We need 1,200 a year of a short gear shaft for a servo, passing up to 0.11 N m at as much as 2,680 rpm in grease. It runs in two bushes of 2 mm bore, each 1.7 mm long, whose rims face each other 4.5 mm apart; take the lower rim as zero. Beyond the bushes, the motor's face lies at -2.2 mm and the upper bush's blind hole ends at 6.8 mm. The bushes may be 0.045 mm out of line, yet play here begins to show at the output. A wheel of 2.2 mm bore is fixed on it between 3.3 and 4.4 mm. It drives a 33-tooth wheel of module 0.3, shifted in by 0.45 module, lying between 1.5 and 3.1 mm at 6.3 mm centres. That step is 33:9, with 0.02 mm backlash. Another wheel's tips pass 1.94 mm from the axis between 0.1 and 1.1 mm.

The working teeth belong in the middle, from 1.3 to 3.3 mm, with the carried wheel standing on their upper end. Nine teeth are shifted out by 0.45 module to limit undercut and topped by 0.1 module to keep a usable tip land. They measure 3.51 mm outside.

At that size the wheel passing lower down would clear them by only 0.18 mm. I turn the lower 1.3 mm down to 3 mm, which gives 0.44. The tooth spaces run on through this neck, so the hob needs no groove to stop in.

The tooth force is 0.11 N m / 1.35 mm = 81 N on a face of 1.6 mm, so I choose 16MnCr5 and case-harden it. The wheel's seat is 2.21 mm for a light press. It is welded before hardening, and the journals are ground afterwards.

The journals are 1.98 mm. Their 0.02 mm of play takes 0.02 x (1 + 4.8 / 1.45) = 0.086 mm of misalignment, enough for these bushes without giving away more backlash.

The part in build123d (millimetres):

```python
"""Second pinion."""

import math
from build123d import *

LEAD_IN = 0.3
DECK = 17.4
ROOF = 21.3
CEILING = 22.5
SHAFT_END = 0.15
MESHES = [(0.3, 10, 26), (0.3, 9, 31), (0.3, 9, 33), (0.4, 10, 25), (0.5, 10, 29)]  # module, pinion, wheel
BACKLASH = [0.04, 0.04, 0.02, 0.018, 0.01]  # the last two pinions are picked by their span to give this in each case, for 0.5 degrees at most at the servo's output
PRESSURE_ANGLE, SHIFT, TOPPING = 20, 0.45, 0.1  # in modules: pinions are shifted out and wheels in, and the pinions' tips are turned down
WHEEL_Z = {1: 17.8, 2: 21, 3: 19.2, 4: 16.5}
WHEEL_W = {1: 1, 2: 1, 3: 1.6, 4: 2.5}
SEAT_D, SEAT_FIT = {1: 2.2, 2: 2.2, 3: 3.2, 4: 4}, 0.01  # where the wheel is pressed on and welded
JOURNAL_D = {1: 2, 2: 2, 3: 2, 4: 2.5}
JOURNAL_PLAY = {1: 0.03, 2: 0.02, 3: 0.013, 4: 0.013}  # off the journal, in a bush that is reamed to size after pressing
NECK_D = {2: 3, 3: 2.8, 4: 3.2}  # where a neighbour's wheel passes
GEAR_FLOAT = 0.1
GEAR_EDGE = 0.1
BUSH_L = {2: 1.4, 2.5: 2.5}  # by the bore
BUSH_RIM_T = 0.3
WELL_LOW, WELL_HIGH = 10.2, 16
MOTOR_SHAFT, MOTOR_FLAT, PINION_PLAY = 1.5, 0.15, 0.02  # the pinion is bonded on a flatted shaft
MOTOR_PINION_L = 2.2


def polar(centre, radius, angle):
    return centre[0] + radius * math.cos(math.radians(angle)), centre[1] + radius * math.sin(math.radians(angle))


BUSH_FLOOR = {1: DECK, 2: DECK, 3: WELL_HIGH, 4: WELL_LOW}  # the faces that each compound's bushes are pressed into
BUSH_ROOF = {1: CEILING, 2: CEILING, 3: CEILING, 4: ROOF}


def turned(points):
    """A half section of (radius, z) points, to revolve about z."""
    with BuildSketch(Plane.XZ) as sketch:
        Polygon(*points, align=None)
    return sketch.sketch


def tip_radius(module, teeth, shift):
    return module * (teeth / 2 + 1 + shift - TOPPING * (shift > 0))


def tooth_gaps(module, teeth, shift, backlash):
    """The involute spaces between the teeth, with round roots and half of the mesh's backlash; one tooth points along +x."""
    angle, pitch = math.radians(PRESSURE_ANGLE), module * teeth / 2
    base, root, outer = pitch * math.cos(angle), pitch - module * (1.25 - shift), tip_radius(module, teeth, shift) + module / 20
    tooth = (module * (math.pi / 2 + 2 * shift * math.tan(angle)) - backlash / 2) / (2 * pitch) + math.tan(angle) - angle

    def flank(radius, side):
        roll = math.acos(min(base / radius, 1))
        return polar((0, 0), radius, side * math.degrees(math.pi / teeth - tooth + math.tan(roll) - roll))

    radii = [base + (outer - base) * (k / 5) ** 1.5 for k in range(6)]
    with BuildSketch() as gap:
        with BuildLine():
            ThreePointArc(flank(base, -1), (root, 0), flank(base, 1))
            for side in (-1, 1):
                Spline(*[flank(r, side) for r in radii])
            ThreePointArc(flank(outer, -1), (outer, 0), flank(outer, 1))
        make_face()
    with BuildSketch() as gaps:
        with PolarLocations(0, teeth, start_angle=180 / teeth):
            add(gap.sketch)
    return gaps.sketch


def pinion_profile(n):
    """The outside of pinion n from its lower end up; z = 0 is the face that stands on the lower bush. 0 is the motor's."""
    tip, e = tip_radius(*MESHES[n][:2], SHIFT), GEAR_EDGE
    if n == 0:
        return [(tip - e, 0), (tip, e), (tip, MOTOR_PINION_L - e), (tip - e, MOTOR_PINION_L)]
    foot = BUSH_FLOOR[n] + BUSH_RIM_T
    top, under = BUSH_ROOF[n] - BUSH_RIM_T - GEAR_FLOAT - foot, WHEEL_Z[n] - foot
    over, seat, neck = under + WHEEL_W[n], (SEAT_D[n] + SEAT_FIT) / 2, NECK_D.get(n, 0) / 2
    if n == 1:
        middle = [(seat, 2 * e), (seat, over), (tip, over), (tip, top - e), (tip - e, top)]
    elif n == 2:
        teeth = WHEEL_Z[3] - 2 * GEAR_FLOAT - foot
        middle = [(neck, 0), (neck, teeth), (tip, teeth), (tip, under), (seat, under), (seat, top - 2 * e)]
    else:
        middle = [(tip - e, 0), (tip, e), (tip, under), (seat, under), (seat, over - e), (seat - e, over), (neck, over), (neck, top)]
    r, reach = (JOURNAL_D[n] - JOURNAL_PLAY[n]) / 2, BUSH_RIM_T + BUSH_L[JOURNAL_D[n]] + LEAD_IN - GEAR_FLOAT
    return [(r - SHAFT_END, -reach), (r, LEAD_IN - reach), (r, 0), *middle, (r, top), (r, top + reach - LEAD_IN), (r - SHAFT_END, top + reach)]


def flatted_shaft(play=0.0):
    """The section of the motor shaft's end."""
    with BuildSketch() as sketch:
        Circle((MOTOR_SHAFT + play) / 2)
        with Locations((MOTOR_SHAFT - MOTOR_FLAT + play / 2, 0)):
            Rectangle(MOTOR_SHAFT, MOTOR_SHAFT, mode=Mode.SUBTRACT)
    return sketch.sketch


n = 2

profile = pinion_profile(n)
start, end = profile[0][1], profile[-1][1]
with BuildPart() as gear:
    revolve(turned([(0, start), *profile, (0, end)]), Axis.Z)
    extrude(tooth_gaps(*MESHES[n][:2], SHIFT, BACKLASH[n]), end, dir=(0, 0, 1), mode=Mode.SUBTRACT)
    if n == 0:
        extrude(flatted_shaft(PINION_PLAY), end, dir=(0, 0, 1), mode=Mode.SUBTRACT)

result = gear.part
```
